Catch that holds a fuse disconnector's nylon housing on a TH35 rail. Heights are from the housing's lower end, depths from the rail seat.

- Rail: the lower lip's edge is at height 32.7 to 32.9; the lip is 1 to 1.5 thick. It must snap in when pushed home and not rattle.
- Channel: 14.9 wide, from the seat to 3.15 behind it. Its rear wall runs from height 3 to 27.9.
- Slot in the channel's front wall: 3.6 wide, heights 25.45 to 30.55. It limits the stroke to 3.2.
- Return spring: 3.2 across, axis 3.3 in front of the seat, standing at height 19.5; 11.8 free, 9.2 fitted, 1.1 N/mm. A rib lies 5.1 in front of the seat.
- Release: downward, by screwdriver, from the front under the housing.
- Load: closing the carriers pulls each catch forward, 42 N against the lip.
- Indoors, up to 40 °C; 100,000 a year.

Two lip thicknesses decide the nose. A square one that cleared 1.5 would leave a 1 mm lip 0.5 loose, so the holding face is an 18 degree wedge, which the spring drives up until it presses either lip on the seat. Behind it a ramp of about 45 degrees lets the lip push the latch down.

The 42 N pull drives the wedge down with 42 x tan 18° = 14 N. The spring gives 4 to 6 N, so friction must hold the rest; to be tested. Bending where the channel's rear wall ends is small: 42 x 5 x 6 / (14.5 x 2.8²) = 11 MPa.

Acetal slides on nylon without grease. Moulding makes nose, lug and eye in one piece, all open along the mould's pull, so no slide is needed.

The lug, 3.2 wide and 1.8 high, sits on the spring and meets both ends of the slot. The 7 x 2.4 eye takes the screwdriver.

The part in CadQuery (millimetres):

```python
"""Rail latch."""

from math import radians, tan
import cadquery as cq

RIB = 1.2
DRAFT = 0.6
RAIL_LOW = 32.5
GATE_D = 1.4
GATE_DEEP = 0.1
BLOCK_Y = 5.2
LATCH_X = 7.25
LATCH_Y = (0.15, 2.95)
LATCH_LOW = -2.8
LATCH_TIP = 35.8
RAMP_Y = 5.3
WEDGE, WEDGE_Z = 18, 31.2  # the nose's holding face bears on lips 1 to 1.5 thick before the latch reaches its stop
EYE, EYE_Z, FOOT_X = (7, 2.4), 0.6, 2.8
LUG_Z, LUG_X = (28.7, 30.5), 1.6
COIL_D = 3.2
COIL_Y = -3.3
NOSE_Y = LATCH_Y[0] + (LATCH_TIP - WEDGE_Z) * tan(radians(WEDGE))

front, rear = LATCH_Y

# the nose wedges the rail's lower lip against the seat; its ramp lets the lip push it down
latch = (
    cq.Workplane("YZ")
    .polyline([(front, LATCH_LOW), (rear, LATCH_LOW), (rear, RAIL_LOW - RIB), (RAMP_Y, RAIL_LOW - RIB), (RAMP_Y, RAIL_LOW),
               (NOSE_Y + 0.4, LATCH_TIP), (NOSE_Y, LATCH_TIP), (front, WEDGE_Z)])
    .close()
    .extrude(LATCH_X, both=True)
    .edges("|Y").edges("<Z").fillet(1.8)
)

# eye for a screwdriver
eye = cq.Workplane("XY", origin=(0, 0, EYE_Z)).box(EYE[0], 2 * rear, EYE[1])

bevel = (
    cq.Workplane("YZ")
    .polyline([(rear - 0.8, LATCH_LOW), (rear, LATCH_LOW), (rear, LATCH_LOW + 2)])
    .close()
    .extrude(LATCH_X, both=True)
)

foot_low, foot_high = LATCH_LOW + 0.3, EYE_Z - EYE[1] / 2 - 0.1
foot = (
    cq.Workplane("ZX", origin=(0, rear - 0.8, (foot_low + foot_high) / 2))
    .rect(foot_high - foot_low, 2 * FOOT_X)
    .extrude(BLOCK_Y - (rear - 0.8), taper=4)
)

gate = (
    cq.Workplane("XY", origin=(0, BLOCK_Y - GATE_D, LATCH_LOW))
    .circle(GATE_D / 2)
    .extrude(0.4 + GATE_DEEP)
)

lug = (
    cq.Workplane("XZ", origin=(0, front, sum(LUG_Z) / 2))
    .rect(2 * LUG_X, LUG_Z[1] - LUG_Z[0])
    .extrude(front - (COIL_Y - COIL_D / 2), taper=DRAFT)
)

result = latch.cut(eye).cut(bevel).union(foot).cut(gate).union(lug)
```
